- The driven hub at a gripper finger's root; swings ±90°.
- Datum: joint axis, y along it, z toward the finger's link.
- Reducer output from the −y side: 13 mm boss, face at y = 5.9, four M2 threads and two 2 × 4 mm dowels (half proud) on a 9.5 mm circle; 3.8 N m peak.
- Bearings: 20 × 25 × 4 at y = 1 to 5; 17 × 23 × 4 at y = 9 to 13.
- O-ring 24.5 × 1 on a 24.5 mm rim at y = 0.15, squeezed 12 %. A fixed 26 mm gear ring ends at y = −0.4.
- Fixed neighbours: 28 mm drums on the axis, at y below −3.5 and above 13.2, on legs from a disc 15 mm under the axis.
- Link: end face z = 18, socket 19 × 18.6 mm, 7.5 mm deep; M1.6 cross screws at x = ±7.5, z = 21.5.
- A flat cable with a 3.5 mm plug passes from the +y side into the link.
- Angle sensor's magnet carrier: glued in on the axis from the +y side, by a stem 4.07 mm across and 1.7 mm long.
- Side load 14.7 N at z = 142.5. 180 a year.

The dowels decide the alloy. At 3.8 N m each carries 400 N on 1.8 mm of hub, which is 111 MPa, and the hardest grips come near it, so the eye is milled from 7075-T6, whose fatigue strength is well above that of 6061-T6.

The drum is 28 mm across, 1 mm clear of the disc. The sealing bore is 26.25 mm: it squeezes the ring to 0.875 mm, clears the fixed gear ring by 0.125 mm, and leaves 0.9 mm of wall. A 30° lead-in guides it over the O-ring.

A web 2.1 mm thick takes the boss. Register and dowel holes are cut in the set-up of the inner bearing's seat, because the reducer meets them all at once. The other bearing sits 8 mm away and is bored from the opposite side, in line within 0.02 mm. The side load puts 14.7 × 142.5 / 8 = 262 N on each.

A 7 mm tongue enters the link and takes the cross screws. A slot beside the outer bearing, a 4 mm hole and a gap in the tongue pass the cable.

CAD program (build123d, mm):

```python
"""Proximal eye."""

from collections import namedtuple
from math import cos, radians, sin, tan
from build123d import *

LEAD = 0.3  # lead-in chamfer
GAP = 0.2  # between links that turn on each other
SLIP = 0.03  # off the diameter of a spigot
OUTPUT_FIT = 0.02
POINT = 118  # of a drill
PITCH = {1.6: 0.35, 2: 0.4, 2.5: 0.45, 3: 0.5, 4: 0.7, 6: 1}
CLEAR = {1.6: 1.8, 2: 2.2, 2.5: 2.7, 3: 3.4, 4: 4.5, 6: 6.6}
SUNK_HEAD = {1.6: 3, 2: 4.48, 4: 8.96}
OUTPUT_BEARING = (17, 23, 4)
SHAFT_HOLE = 4.1
WaveSet = namedtuple("WaveSet", "cup cup_end spline face pcd angles rim bearing")
PROXIMAL_SET = WaveSet(cup=18.4, cup_end=12.6, spline=26, face=6.9, pcd=22, angles=(0, 60, 120, 180, 240, 300), rim=24.5, bearing=(20, 25, 4))
BOSS_D = 13
BOSS_FACE = 13.9
BOSS_PCD, BOSS_ANGLES = 9.5, (45, 135, 225, 315)
BOSS_DOWEL, BOSS_DOWEL_ANGLES = (2, 4), (0, 180)  # they carry the torque: 400 N each at 3.8 N m, which is 127 MPa in shear and 111 MPa on the hub
OUTPUT_SEAT, RING_SHOULDER, RELIEF, WEB_FACE = 9, 0.4, 0.25, 16  # an outer ring's shoulder takes this share of the bearing's section
SEAL_GLAND = 0.875
SEAL_LEAD = 30
DRUM_D, LINK_W, LINK_D, CORNER, NECK_R = 28, 26, 22, 2, 4
FRONT_CORNER = 1  # on the gripping side, +X; it leaves a flat 24 wide, in line with the one that carries the link's pad
FLANGE_UNDER, FLANGE_ARC, SEAM = 12, 14.4, 18  # the arch clears the fixed 28 mm drum under it by 0.4
SOCKET_D = 19
SOCKET_W = 18.6
SOCKET_R = 2.1
TONGUE_L = 7
CROSS_X, CROSS_Z, NOTCH_W, NOTCH_DEPTH = 7.5, 3.5, 3.4, 1.8  # the link screws lie across the finger so that a driver reaches them
FLEX_FROM = 8.8
FLEX_TO = 13.5
PLUG_W = 4.2
FLEX_HOLE = 4
RECESS_X, RECESS_Z = 9.4, 14.8  # at the four corners of each link's flange
MOTOR_Y = -8
KNUCKLE_IN = -3.5
EYE_OUT = 13
EYE_POCKET, EYE_POCKET_FLOOR, EYE_HOLE_Y, EYE_HOLE_END, EYE_SLOT_FROM, EYE_SLOT_FLOOR = (10, 14), 16.5, 7.7, 12, 5.6, 6.5
WINDOW_R = 3.1
Y = Vector(0, 1, 0)
Z = Vector(0, 0, 1)


def circle_of(pcd, angles):
    return [(pcd / 2 * cos(radians(a)), pcd / 2 * sin(radians(a))) for a in angles]


def on_side(y, spots=((0, 0),)):
    """Points (x, z) on a plane square to a joint's axis."""
    return [(x, y, z) for x, z in spots]


def across(y):
    """The sketch plane square to a joint's axis; it extrudes toward -Y."""
    return Plane.XZ.offset(-y)


def sink(points, out, steps, mode=Mode.SUBTRACT):
    """A round feature of (diameter, depth) corners at each point of a face that looks toward out."""
    corners = [(0, steps[0][1]), *steps] + ([(0, steps[-1][1])] if steps[-1][0] else [])
    tool = Solid.revolve(Face(Wire.make_polygon([(d / 2, 0, -depth) for d, depth in corners])), 360, Axis.Z)
    add([tool.moved(Location(Plane(p, z_dir=out))) for p in points], mode=mode)


def drill_point(d):
    return d / 2 / tan(radians(POINT / 2))


def bored(points, out, d, depth, lead=0.0):
    """A hole with a flat floor, or one that runs through."""
    sink(points, out, [(d + 2 * lead, 0), (d, lead), (d, depth)] if lead else [(d, 0), (d, depth)])


def tapped(points, out, m, depth):
    """A blind thread; the core hole runs two pitches deeper."""
    core, end = m - PITCH[m], depth + 2 * PITCH[m]
    sink(points, out, [(m, 0), (m, depth), (core, depth), (core, end), (0, end + drill_point(core))])


def countersunk(points, out, m, depth, under=0.0):
    """The head lies flush, or so far under the face."""
    mouth = SUNK_HEAD[m] + 2 * under
    sink(points, out, [(mouth, 0), (CLEAR[m], (mouth - CLEAR[m]) / 2), (CLEAR[m], depth)])


def drum_and_neck(way):
    """A drum with a neck as deep as the link, up (1) or down (-1) to its flange."""
    with BuildSketch() as side:
        Circle(DRUM_D / 2)
        with Locations((0, way * SEAM / 2)):
            Rectangle(LINK_D, SEAM)
        fillet(side.vertices().filter_by(lambda v: 1 < way * v.Y < FLANGE_UNDER), NECK_R)
        with Locations((0, way * SEAM)):
            Rectangle(DRUM_D, 2 * (SEAM - FLANGE_UNDER), mode=Mode.SUBTRACT)
        Circle(DRUM_D / 2)
    return side.sketch


def link_section():
    with BuildSketch() as section:
        Rectangle(LINK_D, LINK_W)
        fillet(section.vertices().group_by(Axis.X)[0], CORNER)
        fillet(section.vertices().group_by(Axis.X)[-1], FRONT_CORNER)
    return section.sketch


def link_flange(way, y0, y1, drum):
    """A link's end flange from y0 to y1; it arches over the other link's drum, beside its own from drum[0] to drum[1]."""
    with BuildPart() as flange:
        with BuildSketch(Plane.XY.offset(way * FLANGE_UNDER)):
            add(link_section())
            with Locations((0, (y0 + y1) / 2)):
                Rectangle(LINK_D, y1 - y0, mode=Mode.INTERSECT)
        extrude(amount=way * (SEAM - FLANGE_UNDER))
        bored(on_side(drum[0]), Y, 2 * FLANGE_ARC, LINK_W)
        bored(on_side(drum[1]), -Y, 2 * FLANGE_ARC, LINK_W)
    return flange.part


def tongue(way, y0, y1):
    """What goes from a flange into a link's socket, between y0 and y1."""
    with BuildPart() as spigot:
        with BuildSketch(Plane.XY.offset(way * SEAM)):
            RectangleRounded(SOCKET_D - 2 * SLIP, SOCKET_W - 2 * SLIP, SOCKET_R + 0.2)
        extrude(amount=way * TONGUE_L)
        chamfer(spigot.edges().group_by(Axis.Z)[-1 if way > 0 else 0], LEAD)
        with Locations((0, (y0 + y1) / 2)):
            Box(LINK_D, y1 - y0, 4 * SEAM, mode=Mode.INTERSECT)
    return spigot.part


def cross_spots(z):
    return [(-CROSS_X, z), (CROSS_X, z)]


def flange_recesses(way):
    """The round recesses at the corners of a flange that looks up (1) or down (-1)."""
    for side in (-1, 1):
        with BuildSketch(across(side * LINK_W / 2)) as recesses:
            with Locations((-RECESS_X - NOTCH_W, way * RECESS_Z), (RECESS_X + NOTCH_W, way * RECESS_Z)):
                SlotCenterToCenter(2 * NOTCH_W, NOTCH_W)
        extrude(recesses.sketch, amount=NOTCH_DEPTH, dir=Y * -side, mode=Mode.SUBTRACT)


def flex_slot(y, floor, way, start=FLEX_FROM, width=PLUG_W):
    """A slot for a flexible circuit in the face at y, up (1) or down (-1) from the axis."""
    with BuildSketch(across(y)) as slot:
        with Locations((0, way * (start + FLEX_TO) / 2)):
            SlotOverall(FLEX_TO - start, width, rotation=90)
    extrude(slot.sketch, amount=y - floor, mode=Mode.SUBTRACT)


def relief_of(bearing):
    """The bore behind a bearing, whose shoulder touches the outer ring only."""
    bore, outside, _ = bearing
    return outside - RING_SHOULDER * (outside - bore)


def seal_bore(wave):
    return wave.rim + 2 * SEAL_GLAND


def output_room(wave, y, mouth):
    """In a joint's output whose motor stands at y: seats for the seal, the bearing, and the flexspline's boss and dowels."""
    shoulder, seal = y + OUTPUT_SEAT + wave.bearing[2], seal_bore(wave)
    sink(on_side(mouth), -Y, [(seal + 2 * LEAD, 0), (seal, LEAD / tan(radians(SEAL_LEAD))), (seal, y + OUTPUT_SEAT - mouth)])
    bored(on_side(y + OUTPUT_SEAT), -Y, wave.bearing[1] - OUTPUT_FIT, wave.bearing[2], LEAD)
    bored(on_side(shoulder), -Y, relief_of(wave.bearing), RELIEF)
    bored(on_side(shoulder + RELIEF), -Y, BOSS_D, y + BOSS_FACE - shoulder - RELIEF, GAP)
    bored(on_side(shoulder), -Y, SHAFT_HOLE, WEB_FACE)
    countersunk(on_side(y + WEB_FACE, circle_of(BOSS_PCD, BOSS_ANGLES)), Y, 2, WEB_FACE - BOSS_FACE)
    bored(on_side(y + BOSS_FACE, circle_of(BOSS_PCD, BOSS_DOWEL_ANGLES)), -Y, BOSS_DOWEL[0], WEB_FACE - BOSS_FACE, GAP)


mouth = KNUCKLE_IN + GAP
with BuildPart() as eye:
    extrude(across(EYE_OUT) * drum_and_neck(1), amount=EYE_OUT - mouth)
    add(link_flange(1, -LINK_W / 2, LINK_W / 2, (mouth, EYE_OUT)))
    add(tongue(1, -LINK_W / 2, LINK_W / 2))
    flange_recesses(1)
    output_room(PROXIMAL_SET, MOTOR_Y, mouth)
    bored(on_side(EYE_OUT), Y, OUTPUT_BEARING[1] - OUTPUT_FIT, OUTPUT_BEARING[2], LEAD)
    bored(on_side(EYE_OUT), Y, relief_of(OUTPUT_BEARING), EYE_OUT - MOTOR_Y - WEB_FACE)
    with BuildSketch(Plane.XY.offset(EYE_POCKET_FLOOR)):
        RectangleRounded(*EYE_POCKET, WINDOW_R)
    extrude(amount=SEAM, mode=Mode.SUBTRACT)
    flex_slot(EYE_OUT, EYE_SLOT_FLOOR, 1, start=EYE_SLOT_FROM)
    bored([(0, EYE_HOLE_Y, SEAM + TONGUE_L)], Z, FLEX_HOLE, SEAM + TONGUE_L - EYE_HOLE_END)
    with Locations((0, 0, SEAM)):  # the flex crosses the tongue to the link's window
        Box(PLUG_W, LINK_W, TONGUE_L, align=(Align.CENTER, Align.CENTER, Align.MIN), mode=Mode.SUBTRACT)
    for side in (-1, 1):
        tapped(on_side(side * SOCKET_W / 2, cross_spots(SEAM + CROSS_Z)), Y * side, 1.6, 3.8)

result = eye.part
```
